The outer end of each floating screw on a rover hangs from the frame by a leaning leg. This is that leg. All positions are from the screw's axis, in a plane across the rover.

- It rises inward at 49 degrees from horizontal.
- Bottom: welded to a bearing block whose flat top, 84 mm wide and 25 thick, lies 46 mm up the leg.
- Top: welded under a level plate, 88 mm wide across the rover, 291 mm above the axis.
- A 25 mm square brace joins its inboard side at 30 degrees; the two centrelines cross 174 mm up the leg.
- Worst load: 4.5 kN upward at the axis, in a bump.
- Wet, muddy, hit by stones.
- Quantity: 48 a year.

The bump does not run along the leg. Its crosswise share, 4.5 x cos 49 = 2.95 kN, bends the leg most where the brace's weld begins on its inboard side, 174 + 25.5 / tan 30 - 12.5 / sin 30 = 193 mm up. The moment there is 2.95 x 193 = 569 N m. A flat box section set on edge suits that best. I use 51 x 25 mm tube with 3 mm walls in 6061-T6, the 51 in the plane of bending and the 25 matching the bearing block.

Its section modulus is about 5,180 mm3, so the bump gives 110 MPa. The push along the leg adds 8 on the outboard side, which is clear of the brace's weld, and takes 8 off on the welded side, which the bump stretches. The 102 MPa left there is about all that this alloy keeps beside a weld, so a full bump leaves no sure margin. The brace weld needs a load test, and is the place to inspect.

Making it takes two saw cuts: square at the block, and mitred 41 degrees at the top so that it lies flat under the plate. The slanted end is 51 / sin 49 = 68 mm long, which fits on the 88 mm plate.

The model, in FreeCAD:

```python
"""Strut. It is drawn lying down: x runs up the leg from the screw's axis, y toward its outboard side, z along the screw."""

import math
import FreeCAD as App
import Part
from FreeCAD import Vector


def sin(degrees):
    return math.sin(math.radians(degrees))


def tan(degrees):
    return math.tan(math.radians(degrees))


SCREW_Z = 320
STRUT_ANGLE = 49
STRUT_WIDE = 51
STRUT_THICK = 25
BOX_WALL = 3
BLOCK_HIGH = 46
PLATE = 6
RAIL_Z = 655
RAIL_HIGH = 76
RAIL_BOTTOM = RAIL_Z - RAIL_HIGH / 2
FOOT_Z = RAIL_BOTTOM - PLATE
STRUT_LONG = (FOOT_Z - SCREW_Z) / sin(STRUT_ANGLE)
STRUT_MITRES = (0, STRUT_ANGLE - 90)
wide = STRUT_WIDE
span = (BLOCK_HIGH, STRUT_LONG)
mitres = STRUT_MITRES

points = [
    Vector(span[end] + side * wide / 2 * tan(mitres[end]), side * wide / 2, -STRUT_THICK / 2)
    for end, side in ((0, -1), (1, -1), (1, 1), (0, 1))
]
tube = Part.Face(Part.makePolygon(points + points[:1])).extrude(Vector(0, 0, STRUT_THICK))

inner_wide = wide - 2 * BOX_WALL
inner_thick = STRUT_THICK - 2 * BOX_WALL
bore = Part.makeBox(4 * span[1], inner_wide, inner_thick, Vector(-2 * span[1], -inner_wide / 2, -inner_thick / 2))

result = tube.cut(bore)
Part.show(result)
```
